The roll housing bolts to the front of a robot's elbow and carries the rolling forearm. Its rear face is zero, forward positive.

- Elbow: a 200 mm bore up to its front face at 6 mm, with eight M8 on a 220 mm circle, the first at 22.5°. The elbow is 256 mm across.
- Reducer: a 150 mm spigot enters from behind to 32 mm. Eight M6 screws on a 178 mm circle, at the same angles, hold it. Grease arrives at its spigot at 12 mm, from the right.
- Bearing: 100 × 150 × 20 mm from 33 to 53, clamped by the spigot through a 1 mm shim.
- Shaft seal: 110 × 140 × 12 mm, in front.
- The forearm's turning flange, 156 mm across, begins at 72.

A collision tilts the bearing with about 1,060 N m. Outside there is welding dust. Make it fit for 1,500 a year.

The shape is a flanged bell with small bosses on it. I cast it in A356 sand moulds, nose down round one core, then turn it. At 1,500 a year the pattern pays, and aluminium saves weight out on the elbow.

One straight bore of 150 mm takes reducer spigot, shim and bearing, so they line up without a second setting. It ends at a shoulder at 53 mm, and the seal's 140 mm bore follows from 59 to 71, leaving 1 mm to the turning flange. The wall round the bearing is about 8 mm.

The mounting ring is 12 mm thick. Tilting pulls the worst M8 with 4 × 1,060 / (8 × 0.22) = 2.4 kN, which it holds easily. Grease enters through an M6 port in the ring's right edge and leaves underneath, between bearing and seal, so fresh grease has to pass the bearing. Two cast pads carry the zero mark and a gauge.

CAD program (FreeCAD, mm):

```python
"""Roll housing."""

import math
import FreeCAD as App
import Part
from FreeCAD import Vector

WAYS = {"-X": Vector(-1, 0, 0), "-Y": Vector(0, -1, 0), "-Z": Vector(0, 0, -1)}
PITCH = {3: 0.5, 4: 0.7, 5: 0.8, 6: 1, 8: 1.25, 10: 1.5, 12: 1.75, 16: 2}
CLEAR = {3: 3.4, 4: 4.5, 5: 5.5, 6: 6.6, 8: 9, 10: 11, 12: 13.5, 16: 18}


def polar(r, angle):
    return r * math.cos(math.radians(angle)), r * math.sin(math.radians(angle))


def spaced(count, first=0):
    return [first + 360 * k / count for k in range(count)]


def ring(z, circle, angles):
    return [Vector(*polar(circle / 2, angle), z) for angle in angles]


def corners(u, v, about=(0, 0)):
    return [(about[0] + a * u, about[1] + b * v) for a, b in ((1, 1), (-1, 1), (-1, -1), (1, -1))]


STOCK = 3  # on machined faces of sand castings; where cores form a straight wall, their boxes add half a degree of draft, which is not drawn
EASY = 0.06
CASING_FRONT = 213
ROLL_SEAT = 207
NOSE_END = 278
CASING_R = 128
CASING_PILOT = 200
CASING_CIRCLE = 220
CASING_ANGLES = spaced(8, 22.5)
NOSE_R = 82
ROLL_CASE_CIRCLE = 178
ROLL_INLET, ROLL_OUTLET = Vector(-CASING_R, 0, 12), Vector(0, -NOSE_R - 5, 56)


def oblong(w, h, radius, about, z):
    """A rectangle with rounded corners."""
    arcs = [Part.makeCircle(radius, Vector(x, y, z), Vector(0, 0, 1), 90 * k, 90 * k + 90)
            for k, (x, y) in enumerate(corners(w / 2 - radius, h / 2 - radius, about))]
    edges = []
    for arc, following in zip(arcs, arcs[1:] + arcs[:1]):
        edges += [arc, Part.makeLine(arc.Vertexes[-1].Point, following.Vertexes[0].Point)]
    return Part.Wire(edges)


def pad(w, h, radius, about, z, amount, taper):
    """A rounded block that narrows upwards."""
    inset = amount * math.tan(math.radians(taper))
    foot = oblong(w, h, radius, about, z)
    top = oblong(w - 2 * inset, h - 2 * inset, radius - inset, about, z + amount)
    return Part.makeLoft([foot, top], True, True)


def broken(profile, size=0.5):
    """A profile (r, z), given anticlockwise, with a lead-in chamfer on each square outside corner."""
    points = []
    for before, here, after in zip(profile[-1:] + profile[:-1], profile, profile[1:] + profile[:1]):
        corner = Vector(*here)
        a, b = Vector(*before) - corner, Vector(*after) - corner
        if here[0] and abs(a.dot(b)) < 1e-6 and a.cross(b).z < 0 and min(a.Length, b.Length) > 2.2 * size and abs(a.x * a.y) < 1e-6:
            for side in (a, b):
                point = corner + side * (size / side.Length)
                points.append((point.x, point.y))
        else:
            points.append(here)
    return points


def turned(profile):
    """A profile (r, z) revolved about z."""
    points = [Vector(r, 0, z) for r, z in profile]
    face = Part.Face(Part.makePolygon(points + points[:1]))
    return face.revolve(Vector(0, 0, 0), Vector(0, 0, 1), 360)


def holes(way, at, d, depth, kind="drill"):
    """The metal that drilled or tapped holes take away."""
    inward = WAYS[way] * -1
    solids = [Part.makeCylinder(d / 2, depth, point, inward) for point in at]
    if kind == "tap":
        solids += [Part.makeCylinder((d - PITCH[d]) / 2, depth + 2 * PITCH[d], point, inward) for point in at]
    return solids


NOSE_L, RING_BACK = NOSE_END - ROLL_SEAT, CASING_FRONT - ROLL_SEAT
ROLL_HOUSING_CUTS = [
    *holes("-Z", ring(0, ROLL_CASE_CIRCLE, CASING_ANGLES), 6, 12, "tap"),
    *holes("-X", [ROLL_INLET], 6, 8, "tap"),
    *holes("-Y", [ROLL_OUTLET], 6, 8, "tap"),
    *holes("-X", [ROLL_INLET], 4.5, 54),
    *holes("-Y", [ROLL_OUTLET], 3, 21),
    *holes("-Z", ring(RING_BACK, CASING_CIRCLE, CASING_ANGLES), CLEAR[8], 12),
]
ROLL_HOUSING_PROFILE = broken([(75, 0), (CASING_PILOT / 2 - EASY, 0), (CASING_PILOT / 2 - EASY, RING_BACK), (CASING_R, RING_BACK), (CASING_R, RING_BACK + 10), (CASING_R - 2, RING_BACK + 12),
                               (98, RING_BACK + 12), (NOSE_R + 6, RING_BACK + 20), (NOSE_R + 6, NOSE_L), (70, NOSE_L),
                               (70, NOSE_L - 12), (67, NOSE_L - 12), (67, NOSE_L - 18), (75, NOSE_L - 18)])


def roll_housing_skin():
    body = turned([(0, -STOCK), (102, -STOCK), (104, RING_BACK - STOCK), (CASING_R + 2.5, RING_BACK - STOCK), (CASING_R + STOCK, RING_BACK + 6), (CASING_R + 2.5, RING_BACK + 14), (99, RING_BACK + 14),
                   (NOSE_R + 7, RING_BACK + 22), (NOSE_R + 3, RING_BACK + 25), (NOSE_R + 1, RING_BACK + 29), (NOSE_R, NOSE_L - 3), (NOSE_R - 6, NOSE_L + STOCK), (0, NOSE_L + STOCK)])
    pads = [
        pad(36, 14, 3, (0, NOSE_R - 2.5), RING_BACK + 14, 34, 1.5),  # pad for the zero mark
        pad(14, 22, 3, (NOSE_R - 1.5, 0), RING_BACK + 14, 47, 1.5),  # pad for the mastering gauge
        pad(18, 14, 3, (0, 1.5 - NOSE_R), RING_BACK + 14, 44, 1.5),  # boss of the grease outlet
    ]
    return body.multiFuse(pads).removeSplitter()


housing = roll_housing_skin().common(turned(ROLL_HOUSING_PROFILE))
housing = housing.cut(ROLL_HOUSING_CUTS).removeSplitter()

result = housing
Part.show(result)
```
